- Carries a turning column with a long arm, and ties it to a concrete slab with M16 anchor studs.
- Datum: the column's axis, on the plate's top.
- Drum foot: a ring of 786 outside and 620 inside, with eight M10 screws on a 766 circle, the first on +x.
- Inside the ring stands an air tank: four M6 screws on 180 × 160, centred at (118, −81) and turned 67.5°. An M6 earth screw goes at (20, 230).
- Loads: 7.6 kN of weight and 1.7 kN m of tipping. When the column hits its end stop, up to 5.5 kN m about the axis, and about as much tipping.
- Floor bay 1,200 × 1,200. The bare plate is set down by crane.
- Indoors. 60 a year.

The plate has to spread the tipping moment. At 1,000 × 1,080 mm its nearest edge is 500 from the axis, so the weight alone resists 7.6 × 0.5 = 3.8 kN m against 1.7 in normal work. At an end stop the anchors hold the rest. The two that stand 900 from the far edge pull with (5.5 − 3.8) / 0.9 / 2, or about 1 kN each. All four stand at ±400 and ±430, 587 from the axis, and share the 5.5 kN m of twist as 2.3 kN each.

I take S235, 25.4 mm thick, which gives the M10 drum screws a full thread without nuts underneath. Plasma cuts the outline with its 40 mm corners; the holes are drilled in a jig, because a plasma edge is no base for a thread. The tank's and earth's threads are blind, 12 and 9 deep.

The plate weighs over 200 kg, so four M16 threads on a 680 circle take eye bolts. The drum's foot covers them afterwards.

The part in build123d (millimetres):

```python
"""Floor plate. The column's axis is x = y = 0; z = 0 is the underside, so the brief's datum, the top, lies at z = 25.4."""

from math import cos, radians, sin, tan
from build123d import *

def polar(r, angle):
    return r * cos(radians(angle)), r * sin(radians(angle))


def circle_of(d, count, start=0):
    return [polar(d / 2, start + 360 * k / count) for k in range(count)]


def grid(xs, ys):
    return [(x, y) for x in xs for y in ys]


def both(v, middle=0):
    return [middle - v, middle + v]


T25 = 25.4
PITCH = {3: 0.5, 4: 0.7, 5: 0.8, 6: 1, 8: 1.25, 10: 1.5, 12: 1.75, 16: 2, 20: 2.5}
CLEAR = {3: 3.4, 4: 4.5, 5: 5.5, 6: 6.6, 8: 9, 10: 11, 12: 13.5, 16: 17.5}
CORE = {3: 2.5, 4: 3.3, 5: 4.2, 6: 5, 8: 6.8, 10: 8.5, 12: 10.2, 16: 14, 20: 17.5}
FLOOR_W, FLOOR_L, FLOOR_R = 1000, 1080, 40
ANCHORS = grid(both(400), both(430))
FLOOR_EYES = circle_of(680, 4, 22.5)  # M16 for DIN 580 eye bolts, to lift the bare plate; the foot ring covers them
RIBS = 8
DRUM_SCREWS = circle_of(766, RIBS)
PORT_ANGLE = 67.5
FLOOR_EARTH = (20, 230)
EARTH_THREAD = 9
RECEIVER_X = -30
RECEIVER_Y = -140
RECEIVER_HOLES, RECEIVER_THREAD = grid(both(90), both(80)), 12
UP, DOWN = (Align.CENTER, Align.CENTER, Align.MIN), (Align.CENTER, Align.CENTER, Align.MAX)
FLIP = Rot(180, 0, 0)


def on(z, points, turn=Location()):
    return [Pos(x, y, z) * turn for x, y in points]


def through(points, d):
    with Locations(*points):
        Hole(d / 2)


def blind(places, d, depth):
    with Locations(*places):
        Cylinder(d / 2, depth, align=DOWN, mode=Mode.SUBTRACT)


def drilled(places, d, depth):
    blind(places, d, depth)
    with Locations(*[p * Pos(0, 0, -depth) * FLIP for p in places]):
        Cone(d / 2, 0, d / 2 / tan(radians(59)), align=UP, mode=Mode.SUBTRACT)


def tapped(places, m, depth):
    blind(places, m, depth)
    drilled(places, CORE[m], depth + 3 * PITCH[m])


DRUM_FLOOR = Rot(0, 0, PORT_ANGLE) * Pos(0, 0, T25)
RECEIVER = DRUM_FLOOR * Pos(RECEIVER_X, RECEIVER_Y)
FLOOR_RECEIVER_HOLES = [RECEIVER * Pos(*p) for p in RECEIVER_HOLES]

with BuildPart() as plate:
    with BuildSketch():
        RectangleRounded(FLOOR_W, FLOOR_L, FLOOR_R)
    extrude(amount=T25)
    through(ANCHORS, CLEAR[16])
    through(DRUM_SCREWS, 10)
    through(FLOOR_EYES, 16)
    tapped(FLOOR_RECEIVER_HOLES, 6, RECEIVER_THREAD)
    tapped(on(T25, [FLOOR_EARTH]), 6, EARTH_THREAD)

result = plate.part
```
